3,000 clamping screws a year are wanted for a small hand plane, turned by finger and thumb only, with up to 0.10 N m and often with damp hands.

The screw runs in an M3 × 0.5 thread through a brass bar 4.0 mm thick. Taking the bar's underside as datum, the tip stands 0.84 mm below it when tight and presses on a flat, hardened blade with about 320 N. The bar is then tilted 2.5° to the blade, so the screw does not meet it squarely. Tightening must not push the blade sideways, because that would spoil its setting.

Backing off two turns has to free the blade. The head may stand up to 15 mm above the bar and be up to 14 mm wide, but there must be room for fingertips around and beneath it.

The tip decides whether the blade stays put. I round it to 2.0 mm radius: at 2.5° of tilt it touches less than 0.1 mm off the axis, where a flat tip would bear on its rim and drag the blade round.

The head is 10 mm across, so 0.10 N m takes about 20 N at the rim. Thirty straight ribs, 0.25 mm deep, give damp fingers a hold, and a low dome closes the top. The shank is 12 mm long, which leaves about 7 mm under the head for fingertips.

Below the head the thread runs out into a relief 2.3 mm in diameter and 1.5 mm long. Finger torque shears it at 16 × 100 / (π × 2.3³) = 42 MPa, which C360 brass takes easily.

I turn it from straight-knurled rod, thread first, and then hold it by the thread in a bush to face the dome.

The part in FreeCAD (millimetres):

```python
"""Thumbscrew, head up, with its tip at z = 0; when tight, the bar's underside is at z = 0.84."""

import FreeCAD as App
import Part
from FreeCAD import Vector
from math import asin, cos, pi, sin, sqrt

THREAD_D = 3.0
SHANK = 12.0  # from the tip to the head
HEAD_D, RIM_HEIGHT = 10.0, 2.6
DOME_D, DOME_STEP, DOME_HEIGHT = 8.4, 0.3, 1.5
CROWN_D, CROWN_RISE = 5.6, 0.4  # the dome's flatter middle
RIBS, RIB_DEPTH = 30, 0.25  # the straight knurl, which comes with the drawn rod
TIP_R = 2.0  # rounded, so that it doesn't walk the blade sideways
RELIEF_D, RELIEF_WIDTH = 2.3, 1.5  # the thread's run-out


def ribbed_outline():
    """The roots and crests of the knurl, in turn."""
    radii = [HEAD_D / 2 - RIB_DEPTH, HEAD_D / 2] * RIBS
    return [Vector(r * cos(k * pi / RIBS), r * sin(k * pi / RIBS), SHANK) for k, r in enumerate(radii)]


r, top = THREAD_D / 2, SHANK + RIM_HEIGHT
apex = top + DOME_HEIGHT
crown_r = ((CROWN_D / 2) ** 2 + CROWN_RISE**2) / (2 * CROWN_RISE)
crown_mid = asin(CROWN_D / 2 / crown_r) / 2  # angles from the axis to the arcs' middles
tip_mid = asin(r / TIP_R) / 2

crown_end = Vector(CROWN_D / 2, 0, apex - CROWN_RISE)
dome_end = Vector(DOME_D / 2, 0, top + DOME_STEP)

# the dome's outer arc is tangent to the crown, so its centre is on the crown's radius
inward = (Vector(0, 0, apex - crown_r) - crown_end).normalize()
chord = dome_end - crown_end
dome_r = chord.Length**2 / (2 * chord.dot(inward))
dome_centre = crown_end + inward * dome_r
dome_middle = dome_centre + (crown_end + chord * 0.5 - dome_centre).normalize() * dome_r

crown = Part.Arc(
    Vector(0, 0, apex),
    Vector(crown_r * sin(crown_mid), 0, apex - crown_r * (1 - cos(crown_mid))),
    crown_end,
)
dome = Part.Arc(crown_end, dome_middle, dome_end)
tip_start = Vector(r, 0, TIP_R - sqrt(TIP_R**2 - r**2))
side = Part.makePolygon([
    dome_end,
    Vector(DOME_D / 2, 0, SHANK),
    Vector(RELIEF_D / 2, 0, SHANK),
    Vector(RELIEF_D / 2, 0, SHANK - RELIEF_WIDTH),
    Vector(r, 0, SHANK - RELIEF_WIDTH),
    tip_start,
])
tip = Part.Arc(
    tip_start,
    Vector(TIP_R * sin(tip_mid), 0, TIP_R * (1 - cos(tip_mid))),
    Vector(0, 0, 0),
)
axis = Part.LineSegment(Vector(0, 0, 0), Vector(0, 0, apex))
profile = Part.Wire([crown.toShape(), dome.toShape()] + side.Edges + [tip.toShape(), axis.toShape()])
screw = Part.Face(profile).revolve(Vector(0, 0, 0), Vector(0, 0, 1), 360)

outline = ribbed_outline()
head = Part.Face(Part.makePolygon(outline + outline[:1])).extrude(Vector(0, 0, RIM_HEIGHT))

result = screw.fuse(head).removeSplitter()
Part.show(result)
```
